Job: stiffen the bolted end of a lattice column, where four M16 bolts each pull up to 13 kN standing and 21 kN when the machine brakes hard (estimates).

Datum is the column's centre. The end frame is a tray of 6 mm sheet, 300 x 500 mm outside, with 45 mm walls and 8 mm inside bend radius. Your part lies flat in it. A 40 mm square chord, its edges rounded 5 mm, fills each corner, and the pull must end up in these chords. Bolts sit at (±90, ±190). Two 12 mm dowels stand up to 4 mm out of the tray floor at (65, ±150).

Keep the tray's four triangular windows open, corners rounded 8 mm: (55, 0), (112, ±155) and (0, 75), (±55, 212), plus their opposites. The column lives outdoors. We need 72 a year.

Bolts that sit 20 mm inside the chord faces would bend the 6 mm tray. A 15 mm plate of S355 takes the bending instead: stress falls with thickness squared, so it is (15/6)² = 6.3 times lower than in the sheet alone.

The outline is 270 x 470 mm. Its edges stop 1 mm short of where the tray's bends begin, so the plate lies flat. The corners are notched to follow the chords with 0.2 mm of gap, close enough to weld straight to them.

The four windows repeat the tray's. Bolt holes are 17.5 mm. The dowel holes are 13.5 mm, so the dowels locate in the tray and never fight this plate.

Everything is a flat profile, so it is laser-cut and drilled, and needs no special tool. It is galvanised with the welded column.

The model, in FreeCAD:

```python
"""Column splice flange. It lies in an end frame and leads the bolts' pull into the chords."""

import FreeCAD as App
import Part
from FreeCAD import Vector

CLEAR = {3: 3.2, 4: 4.5, 5: 5.5, 6: 6.6, 8: 9, 10: 11, 12: 13.5, 16: 17.5, 20: 24}
DEPTH = 500
COLUMN_W = 300
CHORD = 40
FRAME_BORDER, FRAME_WAIST, FRAME_HUB, FRAME_ARM, WINDOW_R = 38, 110, 150, 95, 8
SPLICE_IN = 60
DOWEL_IN = 85
DOWEL_Y = 150
SPLICE_T, SPLICE_EDGE = 15, 15


def corners(x, y):
    return [(i * x, j * y) for i in (-1, 1) for j in (-1, 1)]


def splice_holes(width):
    return corners(width / 2 - SPLICE_IN, DEPTH / 2 - SPLICE_IN)


def dowel_holes(width):
    return [(width / 2 - DOWEL_IN, y) for y in (-DOWEL_Y, DOWEL_Y)]


def block(width, depth, x=0, y=0):
    return Part.makeBox(width, depth, SPLICE_T, Vector(x - width / 2, y - depth / 2, -SPLICE_T / 2))


def round_corners(shape, radius):
    upright = [e for e in shape.Edges if e.BoundBox.ZLength > SPLICE_T / 2]
    return shape.makeFillet(radius, upright)


def hole_cutters(rows):
    return [
        Part.makeCylinder(d / 2, SPLICE_T + 2, Vector(x, y, -SPLICE_T / 2 - 1))
        for d, centres in rows
        for x, y in centres
    ]


def frame_windows(width, t):
    x, y = width / 2, DEPTH / 2
    side = [(FRAME_WAIST / 2, 0), (x - FRAME_BORDER, FRAME_ARM - y), (x - FRAME_BORDER, y - FRAME_ARM)]
    end = [(0, FRAME_HUB / 2), (x - FRAME_ARM, y - FRAME_BORDER), (FRAME_ARM - x, y - FRAME_BORDER)]
    windows = []
    for s in (1, -1):
        for triangle in (side, end):
            points = [Vector(s * px, s * py, -t / 2) for px, py in triangle]
            face = Part.Face(Part.makePolygon(points + points[:1]))
            windows.append(round_corners(face.extrude(Vector(0, 0, t)), WINDOW_R))
    return windows


width = COLUMN_W

flange = block(width - 2 * SPLICE_EDGE, DEPTH - 2 * SPLICE_EDGE)
notch = 2 * CHORD + 0.4
flange = flange.cut([block(notch, notch, x, y) for x, y in corners(width / 2, DEPTH / 2)]).removeSplitter()
flange = round_corners(flange.Solids[0], 4)
flange = flange.cut(frame_windows(width, SPLICE_T))
flange = flange.cut(hole_cutters([(CLEAR[16], splice_holes(width)), (CLEAR[12], dowel_holes(width))]))

result = flange.removeSplitter()
Part.show(result)
```
